In a burner with 24 upright jets, propane and air have to mix on their way from the nozzle to the flame head. This part gives them the passage and carries the head. Datum: the face it stands on, z = 0.

- Nozzle: M12x1 male, 7 mm long, rising from a 14.3 mm hexagon. Its 8 mm tip ends at z = 16, with a 0.45 mm gas outlet.
- Head: an M12x1 spigot enters 6 mm from the top, and a 23 mm cup jams down on the end face.
- Top end no higher than z = 60. Neighbouring jets are 30 mm apart, and air must pass between them.
- Air is drawn in by the gas stream alone. Liquid must drain before it reaches the tip.
- A pan may push with 100 N sideways, 8.8 mm above the top end.
- It is taken off by hand for cleaning.
- Hot, wet, outdoors; 240,000 a year.

At 240,000 a year the cheapest passage is one that arrives as stock: brass tube, 14.3 mm outside and 11.1 mm bore. It is sawn to 47.7 mm, a little over four bores long, and needs no boring, because 11.1 mm already suits an M12x1 tap. Both ends are tapped 9 mm deep, which clears the nozzle's 7 mm and the head's 6 mm. The wall beside the thread is then 1.15 mm.

Four 5.5 mm holes let in air. Together they open 95 mm², about the area of the bore, so neither chokes the other. They are centred at z = 17.5, which puts their lower edge 1.25 mm below the nozzle's tip and lets spills out.

The holes are also the weakest section. The pan's 100 N acts 39 mm above them and gives about 50 MPa, which C360 brass carries easily. The end edges are broken by 0.3 mm for the hand.

The model, in FreeCAD:

```python
"""Mixing tube."""

import FreeCAD as App
import Part
from FreeCAD import Vector

tube_m = 12
tube_d, tube_l = 14.3, 47.7
tube_bore, tube_tap_depth = 11.1, 9  # both ends
edge_break = 0.3
air_d, air_z, air_count, air_angle = 5.5, 17.5, 4, 45

tube = Part.makeCylinder(tube_d / 2, tube_l)
end_edges = [e for e in tube.Edges if isinstance(e.Curve, Part.Circle)]
tube = tube.makeChamfer(edge_break, end_edges)
tube = tube.cut(Part.makeCylinder(tube_bore / 2, tube_l))
for z in (tube_l - tube_tap_depth, 0):
    tube = tube.cut(Part.makeCylinder(tube_m / 2, tube_tap_depth, Vector(0, 0, z)))

air_hole = Part.makeCylinder(air_d / 2, tube_d, Vector(0, 0, air_z), Vector(1, 0, 0))
for i in range(air_count):
    tube = tube.cut(air_hole.rotated(Vector(0, 0, 0), Vector(0, 0, 1), air_angle + i * 360 / air_count))

result = tube
Part.show(result)
```
